Something has to hold the glass on an underwater lamp. Heights count from the lamp body's back face.

The body is 25 mm across up to a shoulder at 5.5 mm, then carries an M22 x 1 male thread from 7.5 to 11.2 mm. The glass, 20 mm across and 3 thick, rests on the body's rim at 12 mm and squeezes an O-ring beneath it. At 150 m the water presses the glass onto that rim, so your part only has to keep ring and glass tight near the surface.

The finished lamp is pushed from behind into a plastic pocket, 25.2 mm wide at its narrowest. It stops with its front at 17 mm against a rim with a 21 mm opening. Let out as much light as you can. Sea water, 3,000 a year.

A screwed ring does it without loose screws, and it is turned complete from 6061 bar. Black anodising suits the sea water.

Outside it is 25 mm, like the body, so the lamp slides into its pocket as one cylinder. The M22 thread leaves a 1.5 mm wall, enough for a ring that the water's pressure relieves.

At the front a 2 mm lip reaches over the glass, from 15 to 17 mm. It leaves an 18 mm aperture and grips the glass by 1 mm all round. A 20.2 mm recess centres the glass.

The skirt ends at 6 mm, half a millimetre short of the body's shoulder. Without that gap the skirt could meet the shoulder first and leave the O-ring loose. The front face is flat, because it is also the lamp's stop in its pocket.

CAD program (CadQuery, mm):

```python
"""Lamp bezel."""

import cadquery as cq

LAMP_R = 12.5
LAMP_LENGTH = 17
LAMP_SHOULDER = 5.5
LAMP_MOUTH = 12
LAMP_THREAD = 22
LAMP_GLASS = 20
LAMP_GLASS_THICK = 3
LAMP_APERTURE = 18

LAMP_LIP, LAMP_SKIRT = LAMP_MOUTH + LAMP_GLASS_THICK, LAMP_SHOULDER + 0.5
LAMP_POCKET = [(LAMP_GLASS / 2 + 0.1, LAMP_LIP - LAMP_GLASS_THICK / 2), (LAMP_GLASS / 2 + 0.1, LAMP_LIP), (LAMP_APERTURE / 2, LAMP_LIP)]
LAMP_BEZEL_OUTSIDE = [(LAMP_R, LAMP_SKIRT), (LAMP_R, LAMP_LENGTH - 0.5), (LAMP_R - 0.5, LAMP_LENGTH)]
points = [*LAMP_BEZEL_OUTSIDE, (LAMP_APERTURE / 2, LAMP_LENGTH), *reversed(LAMP_POCKET), (LAMP_THREAD / 2, LAMP_POCKET[0][1]),
          (LAMP_THREAD / 2, LAMP_SKIRT)]

result = cq.Workplane("XZ").polyline(points).close().revolve(360, (0, 0), (0, 1))
```
